The left flank of a robot's trunk needs a cover that also encloses the shoulder drive.

Datum: midway between the hip axes; x outward, y aft, z up.

- Trunk surface, height: half width / behind / ahead. 265: 135/96/117; 322: 158/102/121; 415: 167/108/122; 470: 169/105/112; 520: 166/90/90; 558: 155/63/60; 580: 137/40/36. Superellipses, exponent 4 falling to 2.6.
- Chest cover ends at x 90 (z 266), 126 (z 352) and 147 (z 610), forward of y 8. Back cover ends at x 122. Both start at z 266 or below. Ahead of y −51 the belly cover lies below this one, with its top edge at z 265.4.
- Shoulder mount: 78 mm across, face at x 183, z 490, with M3 threads on a 69.5 mm circle, fore, aft and above. A 30 mm shaft turns in its middle.
- Frame: M3 thread at (114, 30, 290).
- The chest cover's shoulder screw, 2.9 mm, comes down at (132, −8, 572).
- A cable leaves at (164, 0, 414) through a grommet for a 16 mm hole in a 2 mm panel.
- 100 a year.

The shoulder makes this shell a deep, nearly closed cup on a curved wall. A filament print would need supports inside it, so I sinter it in PA12 and paint it black. The wall is 3 mm, thinning to about 2.4 mm on the underside of the shoulder's boss.

A tapering boss, 72 mm in radius at the trunk and 53 mm at its face, encloses the shoulder mount. Its 34 mm opening leaves 2 mm round the shaft. Three pads stand on the mount's face, with 3.8 mm under the screw heads. A post from the wall reaches the frame's thread.

The edges keep a 0.6 mm seam to the chest, back and belly covers, and their thin tips are cut blunt. At the top a lug reaches under the chest cover and takes its screw in a 2.3 mm pilot hole.

The wall is curved where the cable leaves, so a flat 2 mm disc is set into it for the grommet.

The part in build123d (millimetres):

```python
"""Left side shell. It is built on the brief's datum, then turned 6 degrees about the y axis, top inward, as it lies in the sinter bed."""

import math
from bisect import bisect
from collections import namedtuple
from functools import cache
from itertools import accumulate
from types import SimpleNamespace
from build123d import *

X, Y, Z = Vector(1, 0, 0), Vector(0, 1, 0), Vector(0, 0, 1)
SIDES = {"left": 1, "right": -1}
SHOULDER_X, SHOULDER_Z = 268, 490
CLEARANCE = {2: 2.4, 2.5: 2.9, 2.9: 3.4, 3: 3.4, 4: 4.5, 5: 5.5, 6: 6.6}
HEAD = {2: 3.8, 2.5: 4.5, 2.9: 5.5, 3: 5.5, 4: 7, 5: 8.5, 6: 10}
BALL_BEARINGS = {"688": (8, 16, 5, 10.6), "6801": (12, 21, 5, 14.9), "6804": (20, 32, 7, 23.8), "6902": (15, 28, 7, 19.2)}  # bore, outside, width, inner ring
BEARING_FITS = {size: (bore + 0.005, outside - 0.01, width) for size, (bore, outside, width, _) in BALL_BEARINGS.items()}  # journal k5, seat M7, width
Bolts = namedtuple("Bolts", "points way d length grip sink kind", defaults=(0, "ISO4762"))


def circle_points(plane, d, angles):
    return [plane.from_local_coords((d / 2 * math.cos(math.radians(a)), d / 2 * math.sin(math.radians(a)), 0)) for a in angles]


NOSE_LIP = 2
RING_PILOT = 1.5  # the ring gear centres the nose on the housing
MAGNET_OVERHANG = 2
MAGNET_GAP = 0.4
POLE_RING_HUB = (10.4, 3.6)
BOARD = 1.6
CARRIER_SCREW_ANGLES = (30, 150, 270)
CORNER_ANGLES = (45, 135, 225, 315)
NOSE_SCREW_ANGLES = (90, 270)


def drive(**sizes):
    """A drive's sizes, and the stations along its axis that follow from them."""
    d = SimpleNamespace(**sizes)
    d.ratio = math.prod(ratio for ratio, _, _ in d.stages)
    d.journal, d.seat, d.bearing_width, _ = BALL_BEARINGS[d.bearing]
    d.journal_fit, d.seat_fit, _ = BEARING_FITS[d.bearing]
    d.roller_end = -NOSE_LIP - d.roller_width
    d.front = d.roller_end - RING_PILOT
    d.gear_end = d.roller_end - d.gear_length
    d.gear_bore = d.gear * 0.86
    d.stack_start = d.gear_end - d.web - 1 - d.winding
    d.stack_end = d.stack_start - d.stack
    d.rear = d.stack_end - d.winding - 2
    d.front_bearing = d.gear_end - 1 - d.bearing_width
    d.collar = d.stack_end - MAGNET_OVERHANG
    d.rear_bearing = d.collar - 1.5 - d.bearing_width
    d.tail = d.rear_bearing - POLE_RING_HUB[1]
    d.board = d.tail - MAGNET_GAP
    d.lid = d.board - d.room
    d.lip, d.pilot = d.hub + 0.4, d.hub + 7.4
    d.sockets = dict(zip(("J1", "J2"), sizes.get("sockets_at", (d.window / 4 - 0.5, 0.5 - d.window / 4))))
    d.lead_circle = (d.stator + d.stator_bore) / 2 - d.rim + 1.3
    d.carrier_screws = Bolts(circle_points(Plane.XY.offset(d.roller_end), d.carrier_circle, CARRIER_SCREW_ANGLES), Z, *d.carrier_screw)
    d.nose_screws = Bolts(circle_points(Plane.XY.offset(d.front), d.mount_circle, NOSE_SCREW_ANGLES), Z, *d.nose_screw)
    d.cover_screws = Bolts(circle_points(Plane.XY.offset(d.rear), (d.outside + d.stator) / 2, CORNER_ANGLES), -Z, *d.cover_screw)
    d.board_screws = Bolts(circle_points(Plane.XY.offset(d.board), d.board_d - 6.5, d.board_angles), -Z, *d.board_screw, BOARD)
    return d


SMALL_FRAME = dict(size="Small", outside=60, roller_bore=25, roller_outside=41, roller_width=8, roller_circle=32.7, roller=3, shim=36, gear=48, peg=3, dowel=(3, 8),
                   web=2.5, stator=50, stator_bore=35, rotor_bore=26, winding=4, rim=1.6, lead=1.4, awg=20, bearing="688", plate=5, hub=31.6, hub_circle=24, hub_screw=3, hub_thread=5, spigot=8,
                   spigot_height=2, carrier_circle=15, carrier_pin=4, carrier_screw=(3, 12, 8, 8), mount_circle=54, mount_screw=(3, 20, 1.8),
                   nose_screw=(2, 12, 8, 4), cover_screw=(2.5, 20, 13.3, 8), board_d=46, board_angles=(90, 270), board_screw=(2, 6), room=9.3, lid_wall=1.2, window=25, tongue=27, latch=11, notch=3.5,
                   motor="Small", driver="Small", stack=14, amps=3.5)
SMALL = drive(**SMALL_FRAME, name="Small", gear_length=14, stages=((6, 3, 1.8), (6, 3, 4.5)), rod=45, mount_angles=CORNER_ANGLES)
FRAME_X = 106  # inner faces of the side plates
PLATE = 8
SHOULDER_SEAT = Plane((178 - SHOULDER_X, 0, 0), -Z, X)
SHAFT_D = 30
SHELL, SEAM = 3, 0.6
TORSO_ROWS = [(100, 120, 92, 100, 5), (160, 124, 94, 108, 4.6), (265, 135, 96, 117, 4), (322, 158, 102, 121, 3.1), (415, 167, 108, 122, 3),
              (470, 169, 105, 112, 2.9), (520, 166, 90, 90, 2.8), (558, 155, 63, 60, 2.7), (580, 137, 40, 36, 2.6), (592, 108, 22, 18, 2.5)]
SHOULDER_ROWS = [(140, 500, 72), (165, 496, 65), (182, 491, 58), (190, 489, 53)]  # x, centre height, radius
SHOULDER_ROOM = (149, 499, 69.5)  # the hollow's first row; it leaves a wall at the boss's root
SHOULDER_FACE = SHOULDER_ROWS[-1][0]
CHEST_OUTLINE = [(54, 131, 26), (89, 264, 200), (128, 352, 120), (137, 510, 0), (147, 610, 0)]  # x, z, corner radius
CHEST_BACK = 8
WAIST_Z, BACK_HALF = 266, 122
ARM_CABLE_Z = 414
GROMMET_AT, GROMMET = Plane((164, 0, ARM_CABLE_Z), Y, X), (4.5, 16, 2)  # bore, hole, panel
CHEST_TOP_BOLTS = Bolts([(132, -8, 572)], Z, 2.9, 13, 4, 10, "TAPPING")
SHOULDER_SHELL_BOLTS = Bolts(circle_points(Plane((SHOULDER_X + SHOULDER_SEAT.origin.X + SMALL.plate, 0, SHOULDER_Z), -Z, X), 69.5, (90, 180, 270)), X, 3, 10, 3.8, 4)
FLANK_BOLTS = Bolts([(FRAME_X + PLATE, 30, 290)], X, 3, 10, 4, 50)


def front_view(y):
    """Sketch in (x, z); extrudes toward -y."""
    return Plane.XZ.offset(-y)


def contour(corners, mode=Mode.ADD):
    """A polygon through (u, v, corner radius)."""
    points, bends = [Vector(u, v) for u, v, _ in corners], []
    for i, (_, _, radius) in enumerate(corners):
        come, go = (points[i] - points[i - 1]).normalized(), (points[(i + 1) % len(points)] - points[i]).normalized()
        back = radius * math.tan(math.radians(come.get_angle(go)) / 2)
        bends.append((points[i] - come * back, come, points[i] + go * back))
    edges = []
    for (start, come, end), onward in zip(bends, bends[1:] + bends[:1]):
        if (end - start).length > 1e-6:
            edges.append(Edge.make_tangent_arc(start, come, end))
        edges.append(Edge.make_line(end, onward[0]))
    add(Face(Wire(edges)), mode=mode)


def symmetric(half):
    return [*half, *[(-u, v, radius) for u, v, radius in reversed(half)]]


def rounds(points, way, d, start, end, mode=Mode.ADD):
    """A cylinder at each point, from start to end along way."""
    with Locations(*[Plane(Vector(p) + way * (start + end) / 2, z_dir=way) for p in points]):
        Cylinder(d / 2, abs(end - start), mode=mode)


def holes(points, way, d, start, end):
    rounds(points, way, d, start, end, Mode.SUBTRACT)


def clearance(*patterns):
    for b in patterns:
        holes(b.points, b.way, CLEARANCE[b.d], 0, b.grip)
        if b.sink:
            holes(b.points, b.way, HEAD[b.d] + 0.6, b.grip, b.grip + b.sink)


def piloted(*patterns):
    """Holes for screws that form their own thread in plastic."""
    for b in patterns:
        holes(b.points, b.way, 2.3, b.grip - b.length - 1.5, 0)


def prism(view, corners, depth, grow=0):
    with BuildPart() as tool:
        with BuildSketch(view):
            contour(corners)
            if grow:
                offset(amount=grow)
        extrude(amount=depth)
    return tool.part


def section(x, y0, y1, z0, z1, above, below, mid):
    """A superellipse across X, widest at mid; above and below say how full its halves are (2: an ellipse)."""
    y, half, edges = (y0 + y1) / 2, (y1 - y0) / 2, []
    for high, power in ((z1 - mid, above), (z0 - mid, below)):
        turns = [k * math.pi / 400 for k in range(401)]
        rise = [abs(math.sin(t)) ** (2 / power) if 0 < k < 400 else 0 for k, t in enumerate(turns)]
        fine = [Vector(x, y + half * math.copysign(abs(math.cos(t)) ** (2 / power), math.cos(t)), mid + high * r) for t, r in zip(turns, rise)]
        run = [0, *accumulate((b - a).length for a, b in zip(fine, fine[1:]))]
        spots = [(bisect(run, s := run[-1] * k / 12) - 1, s) for k in range(1, 12)]
        points = [fine[0], *(fine[i] + (fine[i + 1] - fine[i]) * ((s - run[i]) / (run[i + 1] - run[i])) for i, s in spots), fine[-1]]
        ways = [Z * math.copysign(run[-1] / 12, way * high) for way in (1, -1)]
        edges.append(Edge.make_spline(points, ways, parameters=list(range(13)), scale=False))
    return Wire(edges)


def lofted(rows, at, count=22):
    """A smooth solid through sections, taken at even steps on curves that never overshoot the rows."""
    steps = [math.hypot(b[0] - a[0], max(abs(v - u) for u, v in zip(a[1:5], b[1:5]))) for a, b in zip(rows, rows[1:])]
    rates = [[(v - u) / h for u, v in zip(a, b)] for a, b, h in zip(rows, rows[1:], steps)]
    slopes = [rates[0], *([2 * p * q / (p + q) if p * q > 0 else 0 for p, q in zip(a, b)] for a, b in zip(rates, rates[1:])), rates[-1]]
    wires = []
    for i in range(count):
        s, k = i * sum(steps) / (count - 1), 0
        while k < len(steps) - 1 and s > steps[k]:
            s, k = s - steps[k], k + 1
        t, h = s / steps[k], steps[k]
        row = [(1 + 2 * t) * (1 - t) ** 2 * a + t * (1 - t) ** 2 * h * p + t * t * (3 - 2 * t) * b + t * t * (t - 1) * h * q for a, b, p, q in zip(rows[k], rows[k + 1], slopes[k], slopes[k + 1])]
        wires.append(at * section(*row))
    return Solid.make_loft(wires)


def upright(rows, wall=0):
    """The body of upright rows, or the room inside a wall of that thickness."""
    laid = []
    for i, (z, half, back, front, full) in enumerate(rows):
        low, high = rows[max(i - 1, 0)], rows[min(i + 1, len(rows) - 1)]
        lean = math.atan2(low[3] - high[3], high[0] - low[0])
        inset = wall * math.cos(lean)
        laid.append((z - wall * math.sin(lean), inset - half, half - inset, inset - back, front - inset, full, full, (front - back) / 2))
    return lofted(laid, Plane((0, 0, 0), Z, -Y))


@cache
def torso_skin(wall=0):
    return upright(TORSO_ROWS, wall)


def shoulder_boss(wall=0):
    with BuildPart() as boss:
        for x, z, radius in [SHOULDER_ROOM, *SHOULDER_ROWS[1:]] if wall else SHOULDER_ROWS:
            with BuildSketch(Plane((x - wall, 0, z), -Z, X)):
                Circle(radius - wall * 0.7)
        loft()
        if not wall:
            fillet(boss.edges().sort_by(Axis.X)[-1], 4)
    return boss.part


def chest_zone(grow=0):
    return prism(front_view(CHEST_BACK + grow), symmetric(CHEST_OUTLINE), 160, grow)


def back_zone(grow=0):
    return prism(front_view(150), symmetric([(BACK_HALF, WAIST_Z, 0), (BACK_HALF, 610, 0)]), 150 - CHEST_BACK - SEAM + 2 * grow, grow)


def shell_posts(bolts, d, length):
    """Posts from the frame out to the middle of the shell's wall."""
    with BuildPart() as posts:
        rounds(bolts.points, bolts.way, d, 0, length)
        add(torso_skin(SHELL / 2), mode=Mode.INTERSECT)
    return posts.part


IN_POWDER = Rot(35, 0, 0)  # not used here: this shell has its own tilt, in the next line
SHELL_IN_POWDER = {side: Rot(0, -6 * k, 0) for side, k in SIDES.items()}


def nested(piece, tilt=IN_POWDER):
    with BuildPart() as tilted:
        add(piece.moved(tilt))
    return tilted.part


@cache
def make_left_side_shell():
    with BuildPart() as lug:  # reaches under the chest plate's shoulder
        with Locations(Vector(CHEST_TOP_BOLTS.points[0]) - Z * 7):
            Box(40, 8, 6, align=(Align.MIN, Align.CENTER, Align.MAX))
        add(torso_skin(SHELL / 2) + shoulder_boss(SHELL / 2), mode=Mode.INTERSECT)
        rounds(CHEST_TOP_BOLTS.points, Z, 9, -13, 0)
    with BuildPart() as shell:
        add(torso_skin())
        add(shoulder_boss())
        add(torso_skin(SHELL), mode=Mode.SUBTRACT)
        add(shoulder_boss(SHELL), mode=Mode.SUBTRACT)
        with Locations((60, -10.8, WAIST_Z)):  # the seams' foremost and hindmost tips are blunted
            Box(200, 199.6, 400, align=(Align.MIN, Align.CENTER, Align.MIN), mode=Mode.INTERSECT)
        add(chest_zone(SEAM), mode=Mode.SUBTRACT)
        add(back_zone(SEAM), mode=Mode.SUBTRACT)
        rounds(SHOULDER_SHELL_BOLTS.points, X, 9, 0, 5)
        add([shell_posts(FLANK_BOLTS, 11, 60), lug.part])
        clearance(SHOULDER_SHELL_BOLTS, FLANK_BOLTS)
        piloted(CHEST_TOP_BOLTS)
        holes([(SHOULDER_FACE, 0, SHOULDER_Z)], X, SHAFT_D + 4, -6, 1)
        rounds([GROMMET_AT.origin], X, GROMMET[1] + 9, 0, GROMMET[2])  # a flat panel for the grommet
        holes([GROMMET_AT.origin], X, GROMMET[1] + 5, GROMMET[2], 8)
        holes([GROMMET_AT.origin], X, GROMMET[1] + 5, -4, 0)
        holes([GROMMET_AT.origin], X, GROMMET[1], 0, GROMMET[2])
    return nested(shell.part, SHELL_IN_POWDER["left"])


result = make_left_side_shell()
```
